This is the axle of a crank's plastic grip. The grip's hub is 22 mm long with a bore of 8.3 mm, and beyond it lies a hollow nearly 23 mm wide and 7 mm deep, in which anything that keeps the grip on must stay hidden. The axle stands on a crank arm 4 mm thick, in a 6.2 mm hole that is open behind. A hand pushes sideways with up to 200 N, at worst at the grip's outer end, and the grip must always spin freely. 10,000 cranks a year, in a damp workshop.

The axle must be clamped hard to the arm yet leave the grip loose, so it is a shouldered screw. The 8 mm shank is 22.8 mm long, 0.8 mm more than the hub. Its shoulder seats on the arm, and a 12.5 mm long M6 tail takes a lock nut behind.

200 N at the grip's outer end, 29 mm from the arm, bends the joint with 5.8 Nm. If the thread's 4.8 mm core took it all, that would be about 530 MPa, so I temper the screw to class 8.8, with a yield of 640 MPa.

The head is 13 mm across, to hold the hub, and 5 mm high, to stay inside the hollow. A 5 mm hexagon socket lets a key reach it there. The screw is cold headed from 23MnB4 wire: the head takes only about 1.5 diameters of wire, so it upsets without buckling. The thread is rolled and the screw zinc plated.

CAD program (CadQuery, mm):

```python
"""Knob screw. Its shoulder stands on z = 0, clamped to the arm; the knob turns on the shank."""

import math

import cadquery as cq

CHAMFER = 0.5
M6 = 6
KNOB_HUB_L = 22
SPINDLE_D, SPINDLE_HEAD_D, SPINDLE_HEAD_H, SPINDLE_TAIL = 8, 13, 5, 12.5
SOCKET_AF, SOCKET_DEPTH = 5, 3  # takes a 5 mm key
KNOB_PLAY = 0.4
SPINDLE_L = KNOB_HUB_L + 2 * KNOB_PLAY

screw = (
    cq.Workplane("XY", origin=(0, 0, -SPINDLE_TAIL))
    .circle(M6 / 2)
    .extrude(SPINDLE_TAIL)
    .faces(">Z")
    .workplane()
    .circle(SPINDLE_D / 2)
    .extrude(SPINDLE_L)
    .faces(">Z")
    .workplane()
    .circle(SPINDLE_HEAD_D / 2)
    .extrude(SPINDLE_HEAD_H)
    .faces("<Z or >Z")
    .edges()
    .chamfer(CHAMFER)
)

socket = (
    cq.Workplane("XY", origin=(0, 0, SPINDLE_L + SPINDLE_HEAD_H))
    .polygon(6, SOCKET_AF / math.cos(math.pi / 6))
    .extrude(-SOCKET_DEPTH)
)

result = screw.cut(socket)
```
